Below a swivelling shaft hangs a small diamond-cutting wheel. This part joins the shaft to the wheel's housing and lets the drive belt out sideways.

Datum: the swivel axis at the shaft's lower flange; x toward the housing, depths downward.

- Shaft: flange 44 mm across with a 22 mm spigot, 2 mm long. M3 threads at (0, ±18) and (−18, 0).
- Housing: 46 mm wide, its top at depth 23, starting at x = 10. M4 threads at (16, ±18).
- Belt pulley on the axis: 22 mm over its flanges, between depths 5.4 and 15.2. It sits on an 8 mm drive shaft that comes down from above to depth 17. The belt leaves toward +x, within 13 mm either side.

The wheel's tips are at depth 99. Take 100 N sideways there as the worst cut. It turns ±180° in oil mist, and lightness helps. 40 a year.

The cut tips the joint with 100 × 99 mm = 9.9 N m. Over the flange's edge, the worst direction pulls about 260 N on one M3 screw, which is light.

The M4 screws bear more. At the housing's top the cut tips with 100 × (99 − 23) mm = 7.6 N m. Along x the seat is only 12 mm long, from x = 10 to 22, with both screws in its middle: 7600 / (2 × 6) = 630 N on each. Tightened to 2 N m, an M4 screw clamps with about 2500 N, so the joint holds.

The part is an aluminium block 50 × 46 × 23 mm, milled from both sides and anodised. A channel 27 mm wide, open at the housing end, clears the pulley by 2.5 mm at the sides and 1 mm at its closed end. It leaves a 5 mm web under the flange and two arms 9.5 mm thick. The web's 22 mm hole centres on the spigot.

The M3 screws go up from below in deep counterbores. The M4 screws go down into the housing, with heads sunk 4.2 mm because the flange partly covers them; so the housing is fitted before the part goes up to the shaft.

The pulley, with the belt round it, is laid in the channel before the part goes up to the shaft, most easily before the housing is screwed on. Once the part is up, it cannot get in: it is as wide as the web's hole, and from below it would have to rise square onto the shaft's end, where its edge at x = 11 meets the housing, which starts at x = 10. Nor can the belt, 2.4 mm thick, pass the pulley's flange at the closed end. The drive shaft enters the pulley as the part goes up.

The closed end has 8 mm chamfers, and there are three small M3 threads in the front and end faces.

The model, in CadQuery:

```python
"""Fork."""

import cadquery as cq


def both(size):
    return (-size, size)


PITCH = {3: 0.5, 4: 0.7, 5: 0.8, 6: 1, 8: 1.25, 10: 1.5, 12: 1.75, 16: 2}
TAP_DRILL = {3: 2.5, 4: 3.3, 5: 4.2, 6: 5, 8: 6.8, 16: 14}
CLEARANCE = {3: 3.4, 4: 4.5, 5: 5.5, 6: 6.6, 8: 9}
COUNTERBORE = {3: 6.5, 4: 8, 5: 10, 6: 11, 8: 15}
LEAD_IN = 0.5
FORK_XS = (-28, 22)
FORK_WIDE = 46
FORK_HIGH = 23
FORK_SCREWS = [(0, -18), (0, 18), (-18, 0)]
FORK_HOUSING_SCREWS = [(16, y) for y in both(18)]
FORK_FACE_HOLES = [(x, -9) for x in both(11)]
FORK_END_SCREW = (FORK_XS[0], 0, -7)


def tapped(part, plane, points, size, depth):
    """A blind thread at its major diameter, drilled 2.5 pitches deeper."""
    return (
        part.copyWorkplane(plane)
        .pushPoints(points)
        .cboreHole(TAP_DRILL[size], size, depth, depth + 2.5 * PITCH[size])
    )


def screw_holes(part, plane, points, size, sink):
    """Clearance holes, counterbored for the head."""
    return (
        part.copyWorkplane(plane)
        .pushPoints(points)
        .cboreHole(CLEARANCE[size], COUNTERBORE[size], sink)
    )


top = cq.Workplane("XY")
underside = cq.Workplane(cq.Plane(origin=(0, 0, -FORK_HIGH), xDir=(1, 0, 0), normal=(0, 0, -1)))
side = cq.Workplane("XZ", origin=(0, -FORK_WIDE / 2, 0))
end = cq.Workplane("ZY", origin=FORK_END_SCREW)

part = (
    cq.Workplane("XY", origin=(sum(FORK_XS) / 2, 0, -FORK_HIGH))
    .rect(FORK_XS[1] - FORK_XS[0], FORK_WIDE)
    .extrude(FORK_HIGH)
    .edges("|Z and <X")
    .chamfer(8)
)

# room for pulley and belt
room = (
    cq.Workplane("XY", origin=(14, 0, -FORK_HIGH))
    .rect(52, 27)
    .extrude(FORK_HIGH - 5)
    .edges("|Z")
    .fillet(8)
)
part = part.cut(room)

# A bored H7 seat with a lead-in chamfer.
part = part.cut(cq.Workplane("XY").circle(22 / 2).extrude(-5))
part = part.faces(">Z").edges("%CIRCLE").chamfer(LEAD_IN)

part = screw_holes(part, underside, FORK_SCREWS, 3, 11.5)
part = screw_holes(part, top, FORK_HOUSING_SCREWS, 4, 4.2)
part = tapped(part, side, FORK_FACE_HOLES, 3, 5)
part = tapped(part, end, [(0, 0)], 3, 5.5)

result = part
```
